This shelf inside a desk robot carries its turning neck. From that axis at desk level (mm, y back, z up), four floor posts end at z 57, at (±23, -26.5) and (±32.5, 39.5), with holes for 2.6 screws; all other screws are 2 mm. A 15 x 21 x 4 bearing sits at z 71.5 under a ring with three evenly spaced screws on radius 16, one of them straight back, at z 75.5. Below hang a gear carrier at (±12, ±24), z 60.5, its 37.2 gear at z 65.5 to 69.5, and a board at (±14.5, 37), z 60. A clutch 13.2 across rises to z 76 at (0, -24). Side frames meet it at x ±43.3, y -22 and 32, the back at (±26, 48.1), all z 66. The chest roof rests at z 79.5, over (±21, 3) and (±21, 22). Jig pins pass at (14.2, 0) and (3.65, 24). The neck pulls up with 20 N, and pushes 110 N on the bearing and 100 N back on the carrier. Yearly: 30,000.

Everything here is a height or a hole pattern about one axis, which a single ABS moulding holds better than a plate with spacers. The plate is 2 thick, 86.8 x 71, at z 70 to 72, just above the gear. Ribs 2.5 high frame it.

The bearing sits in a ring 25 across. The seat is 0.2 wide of the bearing, and six crush ribs stand 0.1 into it, so moulding scatter doesn't decide the fit. The floor under it has a 19 hole.

The carrier's four posts are the critical ones. They hang 9.5 long, and 100 N across them gives 25 x 9.5 / 17 = 14 MPa at the root, before the corner there is counted. They are 5.4 at the tip and widen upward for draft. A 0.5 radius at the root has a factor of 2, which makes 28 MPa, and ABS yields at about 40. Posts of 4.2, like the board's, would be too weak: 25 x 9.5 / 8.4 = 28 MPa, which a sharp corner at least doubles to 56.

Posts of the same 5.4 meet the floor's. A 14.2 hole, which breaks out through the plate's front edge in a mouth 11.7 wide, clears the clutch, and two 1.2 holes take the jig pins. The side and rear screws enter lugs 4 wide, whose cross holes need slides in the mould.

The model, in CadQuery:

```python
"""Deck."""

import math
import cadquery as cq

WALL = 2
DRAFT = 0.6
PILOT = 1.6
BOSS = 4.2
BIG_PILOT = 2.05
BIG_BOSS = 5.4
RIB_BLEND = 0.5  # radius at the roots of the carrier's posts
CRUSH = 0.1  # how far a crush rib stands into what it grips: 0.2 across, twice what moulding scatters
BODY_TOP = 81.5
REAR_HIGH = [(66, x) for x in (-26, 26)]
REAR_SEAT = 48.1
TRAY_X = 43.4
TOWERS, TOWER_TOP = [(-23, -26.5), (23, -26.5), (-32.5, 39.5), (32.5, 39.5)], 57
HIGH_LUGS = [(-22, 66), (32, 66)]
DECK_Z, DECK_Y = (70, 72), (-28, 43)
BEARING_OUT = 21
BEARING_W = 4
BEARING_Z = 71.5
BEARING_TOP = BEARING_Z + BEARING_W
RETAINER_SCREWS = [(16 * math.cos(math.radians(a)), 16 * math.sin(math.radians(a))) for a in (90, 210, 330)]
MODULE = 0.6
GEAR_TEETH = 60
PINION_TEETH = 20
PAN_CENTRES = MODULE * (GEAR_TEETH + PINION_TEETH) / 2
CARRIER_Z = (58.5, 60.5)
CARRIER_SCREWS = [(x, y) for x in (-12, 12) for y in (-PAN_CENTRES, PAN_CENTRES)]
GEAR_TIMING = 14.2
PINION_TIMING = 3.65
INSET_POSTS = [(x, y) for x in (-21, 21) for y in (3, 22)]
INLET_Z = 60
INLET_HOLES = [(-14.5, 37), (14.5, 37)]
SIDE, UP = "YZ", "ZX"


def lean(height):
    return abs(height) * math.tan(math.radians(DRAFT))


def bosses(spots, root, tip, d, on="XY"):
    """Round posts or cores, d across at the tip and wider toward the root."""
    cone = cq.Solid.makeCone(
        d / 2 + lean(tip - root), d / 2, abs(tip - root), cq.Vector(0, 0, 0), cq.Vector(0, 0, tip - root)
    )
    return cq.Workplane(on).workplane(offset=root).pushPoints(spots).eachpoint(lambda loc: cone.moved(loc), True)


def pilots(spots, mouth, floor, d=PILOT, on="XY"):
    """Cored holes for thread-forming screws, d across at the mouth."""
    return bosses(spots, mouth, floor, d - 2 * lean(floor - mouth), on)


def pad(xs, ys, root, tip):
    """A rib, block or pocket, at size at the tip and wider toward the root."""
    width, depth = abs(xs[1] - xs[0]), abs(ys[1] - ys[0])
    grow = 2 * lean(tip - root)
    return (
        cq.Workplane("XY", origin=(sum(xs) / 2, sum(ys) / 2, root))
        .rect(width + grow, depth + grow)
        .workplane(offset=tip - root)
        .rect(width, depth)
        .loft(ruled=True)
    )


def about(middle, width):
    return middle - width / 2, middle + width / 2


def turned(*points):
    """Revolves a section of (radius, height) points about z."""
    return cq.Workplane("XZ").polyline(points).close().revolve(360, (0, 0, 0), (0, 1, 0))


CENTRE = [(0, 0)]

(low, high), seat = DECK_Z, BEARING_OUT / 2 + CRUSH

deck = (
    cq.Workplane("XY", origin=(0, sum(DECK_Y) / 2, low))
    .rect(2 * TRAY_X, DECK_Y[1] - DECK_Y[0])
    .extrude(high - low)
    .edges("|Z")
    .fillet(1)
)
deck = deck.union(cq.Workplane("XY", origin=(0, 0, low)).pushPoints(TOWERS[:2]).circle(3.4).extrude(high - low))
# the pan clutch stands through here
deck = deck.cut(
    cq.Workplane("XY", origin=(0, -PAN_CENTRES, low))
    .circle(MODULE * (PINION_TEETH + 2) / 2 + 0.5)
    .extrude(high - low)
)
deck = deck.cut(
    cq.Workplane("XY", origin=(0, 0, low))
    .pushPoints([(GEAR_TIMING, 0), (PINION_TIMING, PAN_CENTRES)])
    .circle(0.6)
    .extrude(high - low)
)

deck = deck.union(bosses(CENTRE, high, BEARING_TOP, BEARING_OUT + 4))
deck = deck.union(bosses(RETAINER_SCREWS, high, BEARING_TOP, BOSS))
deck = deck.union(bosses(INSET_POSTS, high, BODY_TOP - WALL, 3))
for y in (-16, 28):
    deck = deck.union(pad((-39, 39), about(y, 1.2), high, high + 2.5))
for x in (-30, 30):
    deck = deck.union(pad(about(x, 1.2), (-16, 28), high, high + 2.5))
deck = deck.union(bosses(TOWERS, low, TOWER_TOP, BIG_BOSS))
deck = deck.union(bosses(INLET_HOLES, low, INLET_Z, BOSS))

# the carrier's posts bear the neck's push; each has a foot within the plate, and a radius where it leaves it
tip, root = BIG_BOSS / 2, BIG_BOSS / 2 + lean(low - CARRIER_Z[1])
post = (
    turned((0, CARRIER_Z[1]), (tip, CARRIER_Z[1]), (root, low), (root + 1, low), (root + 1, low + 1), (0, low + 1))
    .edges("%CIRCLE")
    .edges(cq.selectors.RadiusNthSelector(1))
    .fillet(RIB_BLEND)
)
for x, y in CARRIER_SCREWS:
    deck = deck.union(post.translate((x, y, 0)))

for z, x in REAR_HIGH:
    deck = deck.union(pad(about(x, 4), (DECK_Y[1] - 2, REAR_SEAT - 0.05), high, z - 2.4))
deck = deck.cut(pilots(REAR_HIGH, REAR_SEAT + 0.5, REAR_SEAT - 5.5, on=UP))
for side in (-1, 1):
    for y, z in HIGH_LUGS:
        deck = deck.union(pad((side * 38, side * (TRAY_X - 0.1)), about(y, 4), low, z - 2.4))
    deck = deck.cut(pilots(HIGH_LUGS, side * (TRAY_X + 1), side * 37, on=SIDE))

# seat of the 6702 bearing
deck = deck.cut(
    turned(
        (0, low - 1),
        (9.5, low - 1),
        (9.5, BEARING_Z),
        (seat, BEARING_Z),
        (seat + lean(BEARING_W), BEARING_TOP - 0.4),
        (seat + 0.4, BEARING_TOP),
        (0, BEARING_TOP),
    )
)

# crush ribs with a lead-in that press inward on the bearing
r, mouth = 0.6, BEARING_TOP - 0.4
rib = turned((0, mouth), (r / 2, mouth), (r, mouth - 0.8), (r, BEARING_Z), (0, BEARING_Z)).val()
deck = deck.union(
    cq.Workplane("XY")
    .polarArray(BEARING_OUT / 2 - CRUSH + r, 0, 360, 6)
    .eachpoint(lambda loc: rib.moved(loc), True)
)

deck = deck.cut(pilots(RETAINER_SCREWS, BEARING_TOP, low))
deck = deck.cut(pilots(TOWERS, TOWER_TOP, low, BIG_PILOT))
deck = deck.cut(pilots(CARRIER_SCREWS, CARRIER_Z[1], low - 2))
deck = deck.cut(pilots(INLET_HOLES, INLET_Z, low - 2))

result = deck
```
